On a training platform, a robot arm with a suction cup lays plastic discs, 30 mm in diameter and 12 mm high, into this pallet and picks them up again. Its datum is the centre of the underside. Two posts carry it there, each with two M5 threads, at x = ±80, y = ±20 mm. Four pins with M5 threads, 9 mm long, screw in from above at x = ±83, y = ±52.5 and locate exercise plates of 180 x 120 mm, which lie 3 mm above the top face. No screw may stand above that face. The arm repeats within about 0.2 mm, but trainees teach the positions by eye. Sideways pushes reach 100 N. It works indoors, and 200 are needed each year.

Pockets, counterbores and threads all open upward, so this is a milled plate. I choose 6061-T6, black anodised, at the exercise plates' own 180 × 120 mm outline.

The discs get six round pockets, 32 mm wide and 4 mm deep, on a 40 mm grid. That leaves 1 mm all round, far more than the arm's error and enough for a position taught by eye. With 8 mm of each disc standing out, a hand can also lift it. Six rectangular pockets of 31 × 23 mm fill the other half.

The thickness is 12 mm. M5 cap heads, 5 mm high, sit in counterbores 5.5 mm deep, with 6.5 mm of metal left under them. The M5 holes for the pins are tapped right through, so the 9 mm threads never bottom.

CAD program (FreeCAD, mm):

```python
"""Guide plate."""

import FreeCAD as App
import Part
from FreeCAD import Vector

DOWN = Vector(0, 0, -1)
CLEAR = {2.5: 2.9, 3: 3.4, 4: 4.5, 5: 5.5, 6: 6.6}
PLATE = (180, 120)
PLATE_R = 5
PLATE_HOLES = [(x, y) for x in (-83, 83) for y in (-52.5, 52.5)]
POST_X = 80
GUIDE_T = 12
GUIDE_PITCH = 40
STAND_SCREWS = [(x, y) for x in (-POST_X, POST_X) for y in (-20, 20)]
PUCK_D = 30


def level(points, z):
    return [Vector(x, y, z) for x, y in points]


def block(x0, x1, y0, y1, z0, z1, r=0):
    box = Part.makeBox(x1 - x0, y1 - y0, z1 - z0, Vector(x0, y0, z0))
    if r:
        upright = [e for e in box.Edges if abs(e.Vertexes[0].Z - e.Vertexes[1].Z) > 1e-6]
        box = box.makeFillet(r, upright)
    return box


def slab(length, width, z0, z1, r=0):
    return block(-length / 2, length / 2, -width / 2, width / 2, z0, z1, r)


def holes(points, way, d, depth, head=None):
    """Tools for holes from points along way. head: a counterbore's diameter and depth."""
    tools = []
    for p in points:
        tool = Part.makeCylinder(d / 2, depth, p, way)
        if head:
            tool = tool.fuse(Part.makeCylinder(head[0] / 2, head[1], p, way)).removeSplitter()
        tools.append(tool)
    return tools


def make_guide_plate():
    rows = [GUIDE_PITCH * k for k in (-1, 0, 1)]
    part = slab(*PLATE, 0, GUIDE_T, PLATE_R)
    tools = [block(x * GUIDE_PITCH - 15.5, x * GUIDE_PITCH + 15.5, y - 11.5, y + 11.5, GUIDE_T - 4, GUIDE_T, 3.5) for x in (-1.5, -0.5) for y in rows]
    tools += [Part.makeCylinder((PUCK_D + 2) / 2, 4, Vector(x * GUIDE_PITCH, y, GUIDE_T - 4)) for x in (0.5, 1.5) for y in rows]
    tools += holes(level(STAND_SCREWS, GUIDE_T), DOWN, CLEAR[5], GUIDE_T, head=(9.5, 5.5))
    tools += holes(level(PLATE_HOLES, GUIDE_T), DOWN, 5, GUIDE_T)  # tap through
    return part.cut(tools).removeSplitter()


result = make_guide_plate()
Part.show(result)
```
